Between the battery bay and the charger bay of a tracked carrier we need a cross wall. It also braces the hull where the track frames push on it.

Heights are from the ground, y from the centre plane. The hull's walls are 364 apart inside, the floor's top is at z 49 and the deck's underside at z 355. An outrigger meets each wall from outside, in line with this part. With one side's share of the loaded weight, 9.4 kN, acting 107.5 outside the wall, it brings in 1.0 kNm.

Ready-made leads up to 10 mm thick, plugs included in the harness, cross at y ±146 between z 322 and 334. Their edge trim takes 2 mm all round. A mains fuse holder with two M5 screws, 70 apart, sits at z 282. Both bays share one air vent. 120 a year.

The part is a diaphragm, so a flat plate does the work: 6 mm S355, laser-cut, 363.6 wide and 306 high. It has 0.2 mm of play at each wall and is welded to walls, floor and deck.

Two windows of 150 x 36 pass the leads. Inside the trim 146 x 32 remains, so plugs go through before the leads settle at the outer ends. The windows also let air through to the vent. They sit high, at z 328, which leaves 261 mm of plate beneath, broken only by two small threads. There 1.0 kNm gives 1,000,000 / (6 x 261² / 6) = 15 MPa, so the openings cost nothing that matters. Their corners have a radius of 10, which the trim can follow.

The two M5 threads for the fuse holder are tapped straight into the plate, so it needs no bracket.

The model, in build123d:

```python
"""Bulkhead."""

from build123d import *

SIDES = (1, -1)  # left, right
WALL_T, FLOOR_T, DECK_T, BULKHEAD_T = 8, 5, 4, 6
HULL_Y = 190
HULL_IN = HULL_Y - WALL_T
BELLY_Z = 44
FLOOR_Z = BELLY_Z + FLOOR_T
FIT = 0.2  # play of plates that stand between two walls
LID_T = 3
GASKET_GAP = 4
LID_Z = 366
DECK_Z = LID_Z - LID_T - GASKET_GAP
WINDOW_Y = 83
WINDOW_Z = 328
WINDOW = (150, 36, 10)
MAINS_FUSE_Z, MAINS_FUSE_SCREWS = 282, [(s * 35, 0) for s in SIDES]


def outline(points):
    """A face through the corners (u, v) or (u, v, radius)."""
    with BuildSketch() as face:
        Polygon(*[p[:2] for p in points], align=None)
        for u, v, *radius in points:
            if radius:
                fillet(face.vertices().sort_by_distance((u, v, 0))[0], radius[0])
    return face.sketch


def lead_windows():  # they also join the bays to one vent
    with BuildSketch() as windows:
        with Locations((WINDOW_Y, WINDOW_Z), (-WINDOW_Y, WINDOW_Z)):
            RectangleRounded(*WINDOW)
    return windows.sketch


with BuildPart() as plate:
    with BuildSketch(Plane.YZ):
        add(outline([(s * (HULL_IN - FIT), z) for s, z in ((1, FLOOR_Z), (1, DECK_Z - DECK_T), (-1, DECK_Z - DECK_T), (-1, FLOOR_Z))]))
        add(lead_windows(), mode=Mode.SUBTRACT)
        with Locations((0, MAINS_FUSE_Z)), Locations(*MAINS_FUSE_SCREWS):
            Circle(2.5, mode=Mode.SUBTRACT)  # M5
    extrude(amount=BULKHEAD_T)

result = plate.part
```
